The box frame of a delivery robot has ten horizontal members between its corner posts: six along the sides, level with the shelves, and four across front and rear. They should all be one part, which makes 240 a year.

- The posts' inner faces are 424 apart. An M5 screw comes through each post on the member's centreline, with about 10 mm of thread to spare.
- Side members: at 150 either side of the middle, a 7.1 mm standoff from the outer panel reaches 6 mm below the outer face. An M4 screw comes through from the shelf to meet it.
- Upper cross members: M4 studs from the top plate pass through at the same places.
- Front panel and camera are screwed on wherever needed.
- A jolt with 20 kg on one shelf puts 250 N on each shelf screw.

All ten span the same gap, and those that need cross holes need them at the same two places, so a single length with a single drilling covers them. I saw 20 × 20 slotted profile to 424 mm. Its slots take sliding nuts for the front panel and the camera.

The core hole is tapped M5 at both ends, 15 deep, so the frame needs no corner brackets that would stand in the shelves' way.

At 150 mm from the middle a 4.5 mm hole goes right through. On one face it is opened to 8 mm, 6 deep. The panel's standoff drops in there and bears on the solid core, and the shelf screw can then be tightened without pulling in the outer slot's lips or denting the panel.

Each shelf screw is 62 mm from a post, so a jolt bends the rail with at most 250 × 0.062 = 15.5 Nm.

The part in CadQuery (millimetres):

```python
"""Rail."""

import cadquery as cq

CLEAR = {3: 3.4, 4: 4.5, 5: 5.5, 6: 6.6, 8: 9.0}
PROFILE, SLOT, SLOT_LIP, SLOT_ROOM, SLOT_DEPTH, PROFILE_BORE = 20, 6, 1.8, 11, 6, 4.2  # 20 series
POST_AT = 222
RAIL_L = 2 * POST_AT - PROFILE
RAIL_HOLE = 150
RAIL_TAP = 15
RAIL_COUNTERBORE = 8


def profile(length):
    """20 x 20 with four 6 mm slots."""
    face, floor = PROFILE / 2, PROFILE / 2 - SLOT_DEPTH
    web = 1.1
    half = [(face, SLOT / 2), (face - SLOT_LIP, SLOT / 2), (face - SLOT_LIP, SLOT_ROOM / 2), (SLOT_ROOM / 2 + web, SLOT_ROOM / 2), (floor, floor - web)]
    slot = (
        cq.Workplane("XY", origin=(0, 0, -length / 2))
        .polyline(half + [(x, -y) for x, y in half[::-1]])
        .close()
        .extrude(length)
    )
    body = cq.Workplane("XY").box(PROFILE, PROFILE, length).edges("|Z").fillet(1.5)
    for i in range(4):
        body = body.cut(slot.rotate((0, 0, 0), (0, 0, 1), 90 * i))
    return body.faces(">Z").workplane(origin=(0, 0, 0)).hole(PROFILE_BORE)


rail = (
    profile(RAIL_L)
    .copyWorkplane(cq.Workplane("YZ", origin=(PROFILE / 2, 0, 0)))
    .pushPoints([(0, -RAIL_HOLE), (0, RAIL_HOLE)])
    .cboreHole(CLEAR[4], RAIL_COUNTERBORE, SLOT_DEPTH)  # the side panels' standoffs bear on the core
)
for end in (">Z", "<Z"):
    rail = rail.faces(end).workplane(origin=(0, 0, 0)).hole(5, RAIL_TAP)

result = rail
```
